This connecting link joins a lever at the top of a winding needle to the crank of its tilting nozzle below; 200 a year are needed. Its two pins are hardened, 4 mm thick and 120 mm apart, and each sits in a fork with a 4 mm gap, whose floor at the lower end is 5 mm from the pin. The lever pulls the link with up to 342 N to hold the nozzle level and pushes it with up to about 294 N to tilt it, and when the needle dives into a stator's 46 mm bore the link runs 15 mm from the bore's axis.

What counts here is a slim link that doesn't buckle and whose eyes don't wear. It is a flat bar 8 mm wide with round ends, laser-cut from 4 mm C45. The holes are reamed in a jig, which holds their 120 mm distance. The faces are then ground to 3.8 mm, so the link has 0.2 mm of play in its forks, and it is blackened.

The round ends reach 4 mm past the pins' centres and clear the lower fork's floor by 1 mm. In the bore, 4 mm stay free outside the link.

An eye this narrow leaves no room for a bush, so the hardened pins turn directly in steel, in holes of 4.05 mm. Beside the hole the pull gives 342 / (3.95 × 3.8) = 23 N/mm².

Pushed, the link would buckle at π² × 210,000 × 36.6 / 120² = 5,300 N, about 18 times its load.

The model, in build123d:

```python
"""Tilt link."""

from functools import cache
from build123d import *

UP = (0, 0, 1)
LEFT = (-1, 0, 0)
RIGHT = (1, 0, 0)
BACK = (0, 1, 0)
CUT = Mode.SUBTRACT
NOZZLE_PIVOT_Z = 37
CRANK = 13
LEVER_PLAY = 0.2
ROCKER_Z = 170
SHAFT_STEEL = "steel C45"


def frame(origin, z=UP, x=None):
    return Plane(origin=tuple(origin), z_dir=tuple(z), x_dir=x).location


def rectangle(u0, u1, v0, v1, r=0):
    return [(u0, v0, r), (u1, v0, r), (u1, v1, r), (u0, v1, r)]


def outline(plane, corners):
    """A sketch through corners (u, v) or (u, v, radius)."""
    with BuildSketch(plane) as sketch:
        Polygon(*[c[:2] for c in corners], align=None)
        for u, v, r in (c for c in corners if len(c) > 2 and c[2]):
            fillet(sketch.vertices().sort_by_distance((u, v, 0))[0], r)
    return sketch.sketch


def prism(axis, corners, start, end, mode=Mode.ADD):
    """An outline drawn along x (corners in y, z), y (x, z) or z (x, y)."""
    plane, way = {"x": (Plane.YZ.offset(start), RIGHT), "y": (Plane.XZ.offset(-start), BACK), "z": (Plane.XY.offset(start), UP)}[axis]
    extrude(outline(plane, corners), amount=end - start, dir=way, mode=mode)


def boss(points, way, d, length, mode=Mode.ADD):
    with Locations(*[frame(p, way) for p in points]):
        Cylinder(d / 2, length, align=(Align.CENTER, Align.CENTER, Align.MIN), mode=mode)


def bore(points, way, d, depth):
    boss(points, way, d, depth, CUT)


PIECES = {}


def listed(name, entry):
    PIECES[name] = entry
    return cache


def made(name, material, finish, **more):
    return listed(name, {"folder": name.lower().replace(" ", "_"), "material": material, "finish": finish, **more})


FORK_GAP = 4
PIVOT_PLAY = 0.05
LINK_L = ROCKER_Z - NOZZLE_PIVOT_Z - CRANK
LINK_W = 8
LINK_T = FORK_GAP - LEVER_PLAY
LINK_PIN_D = 4
PIN_HOLE = LINK_PIN_D + PIVOT_PLAY


@made("Tilt link", SHAFT_STEEL, "blackened steel")
def make_tilt_link():  # lies in the forks of rocker and nozzle block, in the wire's plane
    r = LINK_W / 2
    with BuildPart() as part:
        prism("x", rectangle(-r, r, -r, LINK_L + r, r - 0.1), -LINK_T / 2, LINK_T / 2)
        bore([(LINK_T / 2, 0, z) for z in (0, LINK_L)], LEFT, PIN_HOLE, LINK_T)
    return part.part


result = make_tilt_link()
```
